We need the top half of a small caged quadcopter: it keeps fingers off four rotors, lets them breathe and closes the craft. 60,000 a year. Heights are from the ground, x and y from the centre, nose toward -x, in mm.

The lower half is 65 square with R7 corners and ends at z 18.5. Its bosses have 2.6 wide sockets, 1.0 deep at (±28.9, ±28.9) and (30.3, ±5.5), 1.6 deep at (0, ±30.3). Each has a 1.4 through-hole with a head seat at z 16.1. Two plain 1.2 holes, 1.3 deep, lie at (-30.7, ±6).

Rotors: 24 diameter at (±17.6, ±17.6), hub tops at z 21.5. A 12 mm rod must not reach them.

The central video board's shield, top at z 18.2, must be held down through soft foam, 1.5 thick, 1.0 when squeezed. The lens panel is 7.7 wide and reaches z 23.9; its camera holder is 7.75 wide.

The craft gets dropped from 1 m, and may stand 30 high.

Air and fingers pull in opposite directions, so the roof is a lattice: bars 0.7 mm wide and 1.0 mm high at 8.6 mm pitch, leaving 7.9 mm squares. Its underside at z 23.75 clears the hubs by 2.25 mm. The wall is 0.7 mm thick, with windows 7.5 mm wide that are open at the seam, so the mould needs no slides for them.

I choose injection-moulded polypropylene, because such thin bars must bend in a crash. A cross-shaped plate with walls under it stiffens the lattice. The walls follow the rotor discs and open into a pocket 8.2 mm wide for the camera holder.

Eight posts, 2.4 mm thick at the tip, are cored for 1.2 x 4 mm thread-forming screws, which reach at least 2.6 mm into them. The two side posts are 0.6 mm longer and find their sockets first. Two pins locate the front beside the lens. A 4.5 mm ring ends at z 19.2 and squeezes the foam to 1.0 mm.

The part in FreeCAD (millimetres):

```python
"""Upper cage."""

import math
import FreeCAD as App
import Part
from FreeCAD import Vector

WALL = 0.7
RIB_ROOT = 0.85
DRAFT = 1.0
RIB_DRAFT = 0.75
BORE_DRAFT = 0.6
TOP_DRAFT = 2.0
LEAD_IN = 0.3
SIDE = 65.0
CORNER_R = 7.0
SEAM_Z = 18.5
TOP_Z = 24.9
BEAD_STEP, BEAD_Z, BEAD_R = 0.1, 24.1, 0.4
RIM_W = 1.5
WINDOW_W = 7.5
WINDOW_H = 10.2
WINDOW_R = 1.5
WINDOW_DRAFT = 1.5
WINDOWS_AT = (-23.8, -10.0, 10.0, 23.8)
WALL_RIB_AT = 16.9
WALL_RIB_W = 2.6
WALL_RIB_T = 0.3
LATTICE_PITCH = 8.6
LATTICE_BARS = 9
LATTICE_Z = 23.75
BAR_W = 0.7
BAR_H = 1.0
BAR_R = 0.3
ROTOR_AT = 17.6
ARM_W = 5.6
PLATE_LIP = 0.15
PLATE_R = 0.3
ARCH_AT, ARCH_W, ARCH_H, ARCH_R = 16.3, 3.2, 1.8, 1.2
WEB_ROOT = 26.8  # where the rear arm's walls branch off to the rear posts
POCKET_W = 9.9
POCKET_BACK = -26.4
POCKET_FRONT = -29.0
CORNER_POST = 28.9
SIDE_POST = 30.3
REAR_POST_Y = 5.5
FRONT_POST = (-30.7, 6.0)
POST_D = 2.4
BOSS_D = 3.8
DOWEL_D = 1.7
NECK_W = 1.6
DOWEL_PIN_D = 1.0
SPIGOT, GUIDE_SPIGOT = 1.0, 1.6  # the two side posts enter first, as pilot and dowel
FIT = 0.2
PILOT_D = 0.9
GUIDE_POSTS = [(0, -SIDE_POST), (0, SIDE_POST)]
PLAIN_POSTS = [*[(i * CORNER_POST, j * CORNER_POST) for i in (-1, 1) for j in (-1, 1)], (SIDE_POST, -REAR_POST_Y), (SIDE_POST, REAR_POST_Y)]
SCREW_POSTS = GUIDE_POSTS + PLAIN_POSTS
DOWEL_POSTS = [(FRONT_POST[0], j * FRONT_POST[1]) for j in (-1, 1)]
PANEL_W, PANEL_X = 7.7, -32.4
PANEL_T, PANEL_GAP = 0.85, 0.2
VIDEO_T = 0.8
VIDEO_Z = 14.4
SHIELD_H = 3.0
PAD_FITTED = 1.0
PRESSER_D = 4.5
VIDEO_TOP = VIDEO_Z + VIDEO_T + SHIELD_H
ORIGIN, UP = Vector(0, 0, 0), Vector(0, 0, 1)
COS_45 = math.cos(math.radians(45))


def lean(height, angle=DRAFT):
    """How far a drafted face moves over that height."""
    return abs(height) * math.tan(math.radians(angle))


def outline(steps):
    """Closed wire from steps of two points (a line) or three points (an arc)."""
    edges = []
    for step in steps:
        points = [Vector(x, y, 0) for x, y in step]
        curve = Part.LineSegment(*points) if len(points) == 2 else Part.Arc(*points)
        edges.append(curve.toShape())
    return Part.Wire(edges)


def raised(plan, z, height):
    """Straight prism on the plan, from z up."""
    return Part.Face(plan).extrude(Vector(0, 0, height)).translated(Vector(0, 0, z))


def drafted(plan, root_z, tip_z, angle=DRAFT):
    """The plan raised or hung from root_z, narrowing toward tip_z. plan(draft) gives the wire moved in by draft."""
    root = plan(0.0).translated(Vector(0, 0, root_z))
    tip = plan(lean(tip_z - root_z, angle)).translated(Vector(0, 0, tip_z))
    return Part.makeLoft([root, tip], True, True)


def drafted_strip(length, width, root_z, tip_z, angle=DRAFT):
    """Drafted rectangle that runs along x from the origin."""
    def plan(draft):
        x1, x2, y = draft, length - draft, width / 2 - draft
        return Part.makePolygon([Vector(x1, -y, 0), Vector(x2, -y, 0), Vector(x2, y, 0), Vector(x1, y, 0), Vector(x1, -y, 0)])
    return drafted(plan, root_z, tip_z, angle)


def pegs(places, d, root_z, tip_z, angle=DRAFT, lead_in=0.0):
    """Drafted round pegs, d across at the tip."""
    ends = (d / 2 + lean(tip_z - root_z, angle), d / 2)
    if tip_z < root_z:
        ends = ends[::-1]
    parts = []
    for x, y in places:
        peg = Part.makeCone(*ends, abs(tip_z - root_z), Vector(x, y, min(root_z, tip_z)))
        if lead_in:
            peg = peg.makeChamfer(lead_in, [e for e in peg.Edges if abs(e.CenterOfMass.z - tip_z) < 0.01])
        parts.append(peg)
    return parts


def cage_outline(inset=0.0):
    half = SIDE / 2 - inset
    r = CORNER_R - inset
    flat = half - r
    mid = flat + r * COS_45
    quarter = [[(half, -flat), (half, flat)], [(half, flat), (mid, mid), (flat, half)]]
    steps = []
    for _ in range(4):
        steps += quarter
        quarter = [[(-y, x) for x, y in step] for step in quarter]
    return outline(steps)


def cross_outline(inset, reach, front=None, pocket=True, draft=0.0):
    """Plan of the body: four arcs about the rotors, round tips across, straight arms lengthwise."""
    front = (-reach if front is None else front) + draft
    rear = reach - draft
    inset += draft
    half = ARM_W / 2 - inset
    near = ROTOR_AT - (ROTOR_AT - half) * COS_45
    side = [
        [(rear, half), (ROTOR_AT, half)],
        [(ROTOR_AT, half), (near, near), (half, ROTOR_AT)],
        [(half, ROTOR_AT), (0, ROTOR_AT + half), (-half, ROTOR_AT)],
        [(-half, ROTOR_AT), (-near, near), (-ROTOR_AT, half)],
    ]
    end = half
    if pocket:
        back = POCKET_BACK + PLATE_LIP - inset
        end = POCKET_W / 2 + PLATE_LIP - inset
        r1, r2 = PLATE_R + draft, PLATE_R - draft
        m1, m2 = r1 * (1 - COS_45), r2 * (1 - COS_45)
        side += [
            [(-ROTOR_AT, half), (back + r1, half)],
            [(back + r1, half), (back + m1, half + m1), (back, half + r1)],
            [(back, half + r1), (back, end - r2)],
            [(back, end - r2), (back - m2, end - m2), (back - r2, end)],
            [(back - r2, end), (front, end)],
        ]
    else:
        side.append([(-ROTOR_AT, half), (front, half)])
    other_side = [[(x, -y) for x, y in reversed(step)] for step in reversed(side)]
    return outline(side + [[(front, end), (front, -end)]] + other_side + [[(rear, -half), (rear, half)]])


def body_wall():
    """The two walls of the body, from the camera pocket to the rear of the cage."""
    outside = drafted(lambda draft: cross_outline(PLATE_LIP, SIDE / 2 - WALL + 0.2, POCKET_FRONT, draft=draft), LATTICE_Z, SEAM_Z, RIB_DRAFT)
    inside = drafted(lambda draft: cross_outline(PLATE_LIP + RIB_ROOT, SIDE, draft=-draft), LATTICE_Z, SEAM_Z, RIB_DRAFT)
    return outside.cut(inside)


def notch(width, height, radius, depth):
    """An opening that starts at the seam: drafted sides and two round corners. It runs along y."""
    half = width / 2 - lean(height, WINDOW_DRAFT)
    profile = Part.makePolygon([Vector(-width / 2, 0, 0), Vector(width / 2, 0, 0), Vector(half, 0, height), Vector(-half, 0, height), Vector(-width / 2, 0, 0)])
    solid = Part.Face(profile).extrude(Vector(0, depth, 0))
    corners = [e for e in solid.Edges if e.CenterOfMass.z > height - 0.01 and abs(e.CenterOfMass.y - depth / 2) < 0.01]
    return solid.makeFillet(radius, corners)


def rear_webs():
    """Two short walls from the rear arm to the rear posts."""
    webs = []
    for j in (-1, 1):
        root, post = Vector(WEB_ROOT, j * (ARM_W / 2 - PLATE_LIP - RIB_ROOT / 2), 0), Vector(SIDE_POST, j * REAR_POST_Y, 0)
        web = drafted_strip((post - root).Length, RIB_ROOT, LATTICE_Z, SEAM_Z, RIB_DRAFT)
        webs.append(web.rotated(ORIGIN, UP, math.degrees(math.atan2(post.y - root.y, post.x - root.x))).translated(root))
    return webs


def upper_shell():
    """The outside of the upper wall, widest at the seam. A fine step sets off the bead along its top."""
    shell = drafted(cage_outline, SEAM_Z, BEAD_Z, TOP_DRAFT)
    inset = lean(BEAD_Z - SEAM_Z, TOP_DRAFT) + BEAD_STEP
    bead = drafted(lambda draft: cage_outline(inset + draft), BEAD_Z, TOP_Z, TOP_DRAFT)
    bead = bead.makeFillet(BEAD_R, [e for e in bead.Edges if e.CenterOfMass.z > TOP_Z - 0.01])
    return shell.fuse(bead)


def cage_ring(shell, wall, end_z, rim_z, rim_w, draft):
    """Wall and rim of one cage half, with the window notches and the ribs between them."""
    inside = drafted(lambda inset: cage_outline(wall + inset), SEAM_Z, rim_z, draft)
    ring = shell.cut(inside).cut(raised(cage_outline(rim_w), rim_z, end_z - rim_z))
    window = notch(WINDOW_W, WINDOW_H / 2, WINDOW_R, RIM_W)
    rib = drafted_strip(2 * WALL_RIB_T, WALL_RIB_W, rim_z, SEAM_Z)
    rib_x = SIDE / 2 - wall - lean(rim_z - SEAM_Z, draft) - WALL_RIB_T
    windows, ribs = [], []
    for turn in (0, 90, 180, 270):
        for at in WINDOWS_AT:
            windows.append(window.translated(Vector(at, -SIDE / 2, SEAM_Z)).rotated(ORIGIN, UP, turn))
        for at in (WALL_RIB_AT, -WALL_RIB_AT):
            ribs.append(rib.translated(Vector(rib_x, at, 0)).rotated(ORIGIN, UP, turn))
    return ring.cut(windows).multiFuse(ribs)


def panel_gap(end_z):
    """The room for the lens panel in the front wall of one cage half."""
    gap = drafted_strip(2 * RIM_W, PANEL_W + 2 * (PANEL_GAP + lean(end_z - SEAM_Z) / 2), SEAM_Z, end_z)
    return gap.translated(Vector(PANEL_X + PANEL_T + FIT / 2 - 2 * RIM_W, 0, 0))


def bar_grid(offsets, z):
    """Round-topped bars along both diagonals, at those distances from the centre."""
    bar = Part.makeBox(BAR_W, 2 * SIDE, BAR_H, Vector(-BAR_W / 2, -SIDE, z))
    bar = bar.makeFillet(BAR_R, [e for e in bar.Edges if e.CenterOfMass.z > z + BAR_H - 0.01 and e.Length > SIDE])
    bars = [bar.translated(Vector(offset, 0, 0)).rotated(ORIGIN, UP, turn) for turn in (45, -45) for offset in offsets]
    grid = bars[0].multiFuse(bars[1:])
    grid = grid.common(raised(cage_outline(WALL + 0.3), z - 2 * BAR_H, 4 * BAR_H))
    return grid.cut(raised(cross_outline(PLATE_LIP + RIB_ROOT / 2, SIDE), z - 2 * BAR_H, 4 * BAR_H))


def toward_wall(x, y):
    """The direction, in degrees, from a post to the wall that it is tied to."""
    return math.degrees(math.atan2(y * (abs(y) > ROTOR_AT), x * (abs(x) > ROTOR_AT)))


cage = cage_ring(upper_shell(), WALL, TOP_Z, LATTICE_Z, RIM_W, TOP_DRAFT)
grid = bar_grid([(k - LATTICE_BARS // 2) * LATTICE_PITCH for k in range(LATTICE_BARS)], LATTICE_Z)

# Cross plate, with the lower roof of the camera pocket at its front end
plate = raised(cross_outline(0, SIDE / 2 - RIM_W + PLATE_R, pocket=False), LATTICE_Z, TOP_Z - LATTICE_Z)
plate = plate.makeFillet(PLATE_R, [e for e in plate.Edges if e.CenterOfMass.z > TOP_Z - 0.01 and e.BoundBox.XLength > 0.01])
roof_l = SIDE / 2 - RIM_W + PLATE_R + POCKET_BACK
roof_w = POCKET_W + 2 * PLATE_LIP
roof = Part.makeBox(roof_l, roof_w, BAR_H, Vector(POCKET_BACK + PLATE_LIP - roof_l, -roof_w / 2, LATTICE_Z))
cage = cage.multiFuse([grid, plate, roof]).removeSplitter()
cage = cage.cut(drafted(lambda draft: cross_outline(PLATE_LIP + RIB_ROOT, SIDE / 2 - RIM_W - PLATE_R, pocket=False, draft=draft), LATTICE_Z, TOP_Z - WALL, TOP_DRAFT))
cage = cage.multiFuse(body_wall().Solids + rear_webs()).removeSplitter()

# An arch across each arm of the body
arch = notch(ARCH_W, ARCH_H, ARCH_R, 2 * ARM_W)
cage = cage.cut([arch.translated(Vector(at, -ARM_W, SEAM_Z)).rotated(ORIGIN, UP, turn) for turn in (0, 90) for at in (-ARCH_AT, ARCH_AT)])

# Ring that presses the video board's pad
cage = cage.multiFuse(pegs([(0, 0)], PRESSER_D, TOP_Z - WALL, VIDEO_TOP + PAD_FITTED))
cage = cage.cut(pegs([(0, 0)], PRESSER_D - 2 * RIB_ROOT, VIDEO_TOP + PAD_FITTED, TOP_Z - WALL))

# Posts, tied to the wall by necks: eight take screws, the two beside the lens end in dowel pins
posts = []
for places, d, tip_z, lead_in in ((PLAIN_POSTS, POST_D, SEAM_Z - SPIGOT, LEAD_IN), (GUIDE_POSTS, POST_D, SEAM_Z - GUIDE_SPIGOT, LEAD_IN), (DOWEL_POSTS, DOWEL_D, SEAM_Z, 0)):
    posts += pegs(places, d, LATTICE_Z, tip_z, lead_in=lead_in)
    for x, y in places:
        posts.append(Part.makeCylinder(d / 2 + lean(LATTICE_Z - tip_z), BAR_H + 0.05, Vector(x, y, LATTICE_Z)))
posts += pegs(DOWEL_POSTS, DOWEL_PIN_D, SEAM_Z, SEAM_Z - SPIGOT, lead_in=LEAD_IN)
cage = cage.multiFuse(posts).removeSplitter()
necks = []
for places, length, width in ((SCREW_POSTS, BOSS_D / 2, NECK_W), (DOWEL_POSTS, DOWEL_D - LEAD_IN, RIB_ROOT)):
    neck = drafted_strip(length, width, LATTICE_Z, SEAM_Z, BORE_DRAFT)
    for x, y in places:
        necks.append(neck.rotated(ORIGIN, UP, toward_wall(x, y)).translated(Vector(x, y, 0)))
cage = cage.multiFuse(necks).removeSplitter()
cage = cage.cut(pegs(SCREW_POSTS, PILOT_D, SEAM_Z - GUIDE_SPIGOT, LATTICE_Z - 1, BORE_DRAFT))
cage = cage.cut(panel_gap(BEAD_Z))

result = cage.removeSplitter()
Part.show(result)
```
